This shaft turns a belt conveyor's drive pulley at 38 rpm, 16 hours a day indoors, with 67 N m running and 168 N m starting; 300 are needed a year. Measured from the pulley's middle, two pulley discs bored 41.7 mm sit 203.5 mm either side; the bearings' inner rings, bore 36.51 mm with 0.6 mm chamfers, reach from 233.1 to 276.0 mm on both sides, but the frame may come out up to 1 mm narrow; and on the right a sprocket with the same bore and a 9.525 mm square key, 28.6 mm long, reaches from 291.7 to 320.2 mm. The shaft must drop through frame notches 44.5 mm wide, the belt loads it with 2.28 kN, and the chain pulls with 1.65 kN at 296 mm, 45 mm outside the bearing's middle.

The overhung chain governs: 1.65 kN × 45 mm = 74 N m at the right bearing. In the 36.5 mm seat that is 16 MPa of bending, and about 39 MPa at 2.5 times the torque in starting. The starting torque of 168 N m adds 17.6 MPa of shear there; together, √(39² + 3 × 17.6²), they make about 50 MPa. S355 carries this with a wide margin and can be welded to the pulley's discs.

The middle stays 41.3 mm bar, which fits the discs and passes the notches. Only the ends are turned, 0.02 mm under the bearings' bore, so that bearings and sprocket slide on.

The right shoulder meets its bearing's ring and locates the pulley. The left one stops 1 mm short, which takes up a narrow frame. The shoulders' 0.5 mm root radii fit inside the rings' 0.6 mm chamfers.

The keyseat is milled from the right end, open there so that the key slides in. It stops 11 mm outside the bearing, away from the greatest bending. The shaft is 598 mm long.

The model, in FreeCAD:

```python
"""Drive shaft. The sprocket's end is toward +z."""

import math
import FreeCAD as App
import Part
from FreeCAD import Vector

INCH = 25.4
GAUGE = 3.04  # 11 gauge
HALF = 9 * INCH  # half the width between frames
SEAT_PLAY = 0.02
SHAFT_CHAMFER = 1
SHOULDER_R = 0.5
SHOULDER_BREAK = 0.3
DRIVE_BAR_D, DRIVE_SEAT_D, DRIVE_KEY = 1.625 * INCH, 1.4375 * INCH, 0.375 * INCH
DRIVE_FLOAT = 1  # between the left bearing and its shoulder; takes up the frame's width
UCF_RING_FROM = 1.5
UCF_RING_TO = 44.4
TOOTH_W = 8.7
SPROCKET_L = 1.125 * INCH
CHAIN_X = -296
SHAFT_END_X = CHAIN_X + TOOTH_W / 2 - SPROCKET_L


def key_middle(d, key):
    """ANSI B17.1: a square key stands half its height deep, measured at the sides of its seat; this is its middle, from the shaft's axis."""
    return math.sqrt(d**2 - key**2) / 2


def keyseat(d, key, length):
    """An end-milled seat for a square key, toward +x, open at the shaft's end on z = 0."""
    x = key_middle(d, key) - key / 2
    sides = Part.makePolygon([
        Vector(x, key / 2, -length),
        Vector(x, key / 2, length),
        Vector(x, -key / 2, length),
        Vector(x, -key / 2, -length),
    ])
    end = Part.Arc(
        Vector(x, -key / 2, -length),
        Vector(x, 0, -length - key / 2),
        Vector(x, key / 2, -length),
    ).toShape()
    return Part.Face(Part.Wire(sides.Edges + [end])).extrude(Vector(key, 0, 0))


def pulley_shaft(bar, bore, shoulders, ends):
    """A bar with a bearing seat turned on each end, up to a shoulder for the bearing's inner ring."""
    seat = (bore - SEAT_PLAY) / 2
    low, high = shoulders
    bottom, top = ends
    r = SHOULDER_R
    mid = r * (1 - math.sqrt(0.5))  # from the sharp corner to the middle of its fillet, along x and z

    seats = Part.makePolygon([
        Vector(seat, 0, low - r),
        Vector(seat, 0, bottom + SHAFT_CHAMFER),
        Vector(seat - SHAFT_CHAMFER, 0, bottom),
        Vector(0, 0, bottom),
        Vector(0, 0, top),
        Vector(seat - SHAFT_CHAMFER, 0, top),
        Vector(seat, 0, top - SHAFT_CHAMFER),
        Vector(seat, 0, high + r),
    ])
    high_fillet = Part.Arc(
        Vector(seat, 0, high + r),
        Vector(seat + mid, 0, high + mid),
        Vector(seat + r, 0, high),
    ).toShape()
    middle = Part.makePolygon([
        Vector(seat + r, 0, high),
        Vector(bar / 2 - SHOULDER_BREAK, 0, high),
        Vector(bar / 2, 0, high - SHOULDER_BREAK),
        Vector(bar / 2, 0, low + SHOULDER_BREAK),
        Vector(bar / 2 - SHOULDER_BREAK, 0, low),
        Vector(seat + r, 0, low),
    ])
    low_fillet = Part.Arc(
        Vector(seat + r, 0, low),
        Vector(seat + mid, 0, low - mid),
        Vector(seat, 0, low - r),
    ).toShape()

    section = Part.Face(Part.Wire(seats.Edges + [high_fillet] + middle.Edges + [low_fillet]))
    return section.revolve(Vector(0, 0, 0), Vector(0, 0, 1), 360)


DRIVE_SHOULDERS = (DRIVE_FLOAT - HALF - GAUGE - UCF_RING_FROM, HALF + GAUGE + UCF_RING_FROM)
DRIVE_SHAFT_ENDS = (-HALF - GAUGE - UCF_RING_TO - 2, -SHAFT_END_X)

shaft = pulley_shaft(DRIVE_BAR_D, DRIVE_SEAT_D, DRIVE_SHOULDERS, DRIVE_SHAFT_ENDS)
seat = keyseat(DRIVE_SEAT_D, DRIVE_KEY, SPROCKET_L).translated(Vector(0, 0, DRIVE_SHAFT_ENDS[1]))

result = shaft.cut(seat)
Part.show(result)
```
